Between a keypad's circuit board and its cover film sits a layer that bonds both and makes room for the keys. Measure from the keypad's centre, x toward the display.

- Board and film: 157.2 x 100.7 mm.
- Four snap domes, 12.2 mm across, at x 10, y ±10 and ±30. Each stands 0.7 mm high with its tape and travels 0.55 mm. The tape patch needs at least 22 x 16 mm.
- The film over a key should stretch as little as possible through the stroke.
- Each key breathes through the board into the case.
- Display at (45, 0): show characters covering 11.5 x 56.2 mm, hide the edge of the 22 x 68 mm opening in the board.
- Lamps, 3 mm, at x -24.5, -34.5, -44.5 and -54.5, y 30, and at (-64.5, -36.5); no light may leak sideways.
- Splashes on the film must stay out.
- 1,500 a year.

Thickness decides the key's feel. At 0.4 mm, the taped dome lifts the film 0.3 mm at rest and the stroke takes it 0.25 mm below its plane. The film thus passes through flat in mid-stroke and stretches far less than if it started flat and went down the whole 0.55 mm.

The material is black polyester with adhesive on both faces, die cut on its liners. Black keeps each lamp's light in its own 4 mm hole.

Each dome gets its own 24 x 17 mm cell, which takes the tape patch. At 20 mm pitch that leaves 3 mm webs, wide enough for a steel-rule die and for a bond all round every key. Neither the webs nor the border need air channels, because each key breathes through the board; a channel out to the edge would let splashes in. The 16 x 60 mm window shows the characters with about 2 mm to spare and covers the rim of the larger opening in the board. Nearly 12 mm of bonded border remains outside the end cells.

CAD program (build123d, mm):

```python
"""Keypad spacer. Double-sided, light-tight film: it bonds the overlay all round each key and each window."""

from build123d import *

RECESS_L = 158
RECESS_W = 101.5
KEYPAD_L, KEYPAD_W, KEYPAD_R = RECESS_L - 0.8, RECESS_W - 0.8, 0.5
SPACER_T = 0.4
WINDOW_X, WINDOW, WINDOW_R = 45, (16, 60), 2.5
KEY_X, KEY_PITCH = 10, 20
CELL = (24, 17)
KEYS = [(KEY_X, (1.5 - n) * KEY_PITCH) for n in range(4)]
LAMPS = [(-24.5 - 10 * n, 30) for n in range(4)] + [(-64.5, -36.5)]  # F1, F2, remote, alarm, power
LAMP_WINDOW = 4
thickness = SPACER_T
windows = [((WINDOW_X, 0), WINDOW), *[(key, CELL) for key in KEYS]]

with BuildPart() as layer:
    with BuildSketch():
        RectangleRounded(KEYPAD_L, KEYPAD_W, KEYPAD_R)
        for middle, size in windows:
            with Locations(middle):
                RectangleRounded(*size, WINDOW_R, mode=Mode.SUBTRACT)
        with Locations(*LAMPS):
            Circle(LAMP_WINDOW / 2, mode=Mode.SUBTRACT)
    extrude(amount=thickness)

result = layer.part
```
